In a robot's wrist joint, a ring of magnets must be carried on a hollow motor shaft. The part between them is wanted, 3,000 times a year.

Distances run along the shaft from the face of its rear bearing.
- Shaft: Ø17, smooth.
- Bearing: the inner ring is 19.9 mm across at its face. The outer ring must not be touched.
- A fixed lip of Ø23 surrounds the first 2 mm.
- Magnet ring: its steel yoke has a bore of 22 mm and is 14 mm long. It must sit from 5.5 to 19.5 mm, pushed on from the bearing's side against a stop.
- Beyond the magnets the windings leave Ø33 free. A retaining clip on the shaft begins at 24 mm.
- Torque 0.35 N m at 3,400 rpm. The air gap outside the magnets is only 0.5 mm, so the ring must run true.

The magnet ring brings its own steel yoke, so the hub needs no magnetic material. Aluminium 6061-T6 keeps the inertia low and is turned from bar.

Both joints are bonded. The bore of 17.06 mm and the seat of 21.94 mm leave about 0.03 mm all round for the glue, thin enough to keep the magnets centred in their air gap. Over the 23.5 mm length, 0.35 N m loads the inner bond with only 0.03 MPa.

A shoulder of Ø25 at 19.5 mm stops the magnet ring. It is 4 mm long, and ends 0.5 mm before the clip. Towards the bearing, the hub steps down to a nose of Ø19.8, 4.5 mm long, which touches the inner ring alone and passes inside the fixed lip. The wall there is 1.4 mm, the thinnest of the part.

Chamfers at bore and seat keep the glue from being scraped off.

CAD program (CadQuery, mm):

```python
"""Small rotor hub. Z = 0 is the face that stops the magnets; the bearing's face, from which the brief measures, is at Z = -19.5."""

import cadquery as cq

SEAT_Z = -17.5
BEARING_BORE = 17
COLLAR = 19.8
STACK = 12
YOKE_R = 11
GLUE_GAP, LEAD_IN = 0.03, 0.5
STACK_TOP = -1
BEARING_LIP = 2
HUB_END = 4


def hub_points():
    """The outside and the inside, each from the bearing to the back."""
    z, seat, bore, start = SEAT_Z - BEARING_LIP, YOKE_R - GLUE_GAP, BEARING_BORE / 2 + GLUE_GAP, STACK_TOP - STACK - 2
    return ([(COLLAR / 2, z), (COLLAR / 2, start), (seat - LEAD_IN, start), (seat, start + LEAD_IN), (seat, 0), (YOKE_R + 1.5, 0), (YOKE_R + 1.5, HUB_END)],
            [(bore + 0.3, z), (bore, z + LEAD_IN), (bore, HUB_END)])


outside, inside = hub_points()
result = (
    cq.Workplane("XZ")
    .polyline(outside + inside[::-1])
    .close()
    .revolve(360, (0, 0, 0), (0, 1, 0))
)
```
